The rotor core of a servo motor carries the magnets' flux and passes their torque, 28.65 N m at peak, to the shaft.

- The core is 75 long, in two halves. Each half carries ten magnets, 19 wide, whose inner faces are curved to radius 33.
- The two rows must stand 3° apart to even out the torque. One kind of lamination should serve both.
- The shaft seat is knurled, 32.06 across, with a groove 5 wide and 1.5 deep that fixes the magnets' angle.
- The magnets are glued on, and need placing at equal pitch while the glue sets.
- Low inertia is wanted.
- 20,000 motors a year.

Sheets 0.5 thick of M400-50A, 150 to a core, make three million a year: work for a progressive die. Their own varnish bonds them into stacks.

The 32 mm bore presses on the knurl. A tab 4.95 wide and 1.3 high runs in the shaft's groove. The poles stand 1.5° beside that tab, so a stack turned over puts them 1.5° to the other side. That gives the 3° between rows with one die.

Ten nibs, 1.2 wide and 0.8 high, stand on the 66 mm outside. The magnets leave about 1.46 mm between them at that radius, so each nib places its neighbours within 0.13 mm a side.

Ten 10 mm windows on a 46 mm circle cut the inertia. They lie under the middle of each magnet, where little flux runs round the core, and leave 5 mm of steel outside them.

The model, in FreeCAD:

```python
"""Rotor sheet."""

import FreeCAD as App
import Part
from FreeCAD import Vector
from math import cos, radians, sin

CORE_SEAT_D = 32
TAB_W = 5
TAB_H = 1.3
TAB_PLAY = 0.05
SHEET_T = 0.5
POLES, SKEW, ROTOR_CORE_D = 10, 3, 66
NIB_W, NIB_H, WINDOW_D, WINDOW_PCD = 1.2, 0.8, 10, 46


def polar(radius, angle):
    return radius * cos(radians(angle)), radius * sin(radians(angle))


def circle_of(pcd, angles):
    return [polar(pcd / 2, a) for a in angles]


ROTOR_WINDOWS = circle_of(WINDOW_PCD, [SKEW / 2 + 360 / POLES * k for k in range(POLES)])


def rotor_bore():
    bore = Part.makeCylinder(CORE_SEAT_D / 2, SHEET_T)
    width = TAB_W - TAB_PLAY
    tab = Part.makeBox(2 * TAB_H, width, SHEET_T, Vector(CORE_SEAT_D / 2 - TAB_H, -width / 2, 0))
    tab = tab.makeFillet(0.3, [e for e in tab.Edges if e.BoundBox.ZLength > SHEET_T / 2])
    return bore.cut(tab)


def rotor_sheet():
    """The poles stand half the skew beside the tab, so that the second stack, turned over, is skewed against the first."""
    axis = Vector(0, 0, 1)
    start = SKEW / 2 + 180 / POLES
    # the seam of the disc lies under the first nib
    disc = Part.makeCylinder(ROTOR_CORE_D / 2, SHEET_T).rotated(Vector(), axis, start)
    nib = Part.makeBox(2 * NIB_H, NIB_W, SHEET_T, Vector(ROTOR_CORE_D / 2 - NIB_H, -NIB_W / 2, 0))
    nibs = [nib.rotated(Vector(), axis, start + 360 / POLES * k) for k in range(POLES)]
    sheet = disc.multiFuse(nibs).removeSplitter()
    windows = [Part.makeCylinder(WINDOW_D / 2, SHEET_T, Vector(x, y, 0)) for x, y in ROTOR_WINDOWS]
    return sheet.cut([rotor_bore()] + windows).removeSplitter()


result = rotor_sheet()
Part.show(result)
```
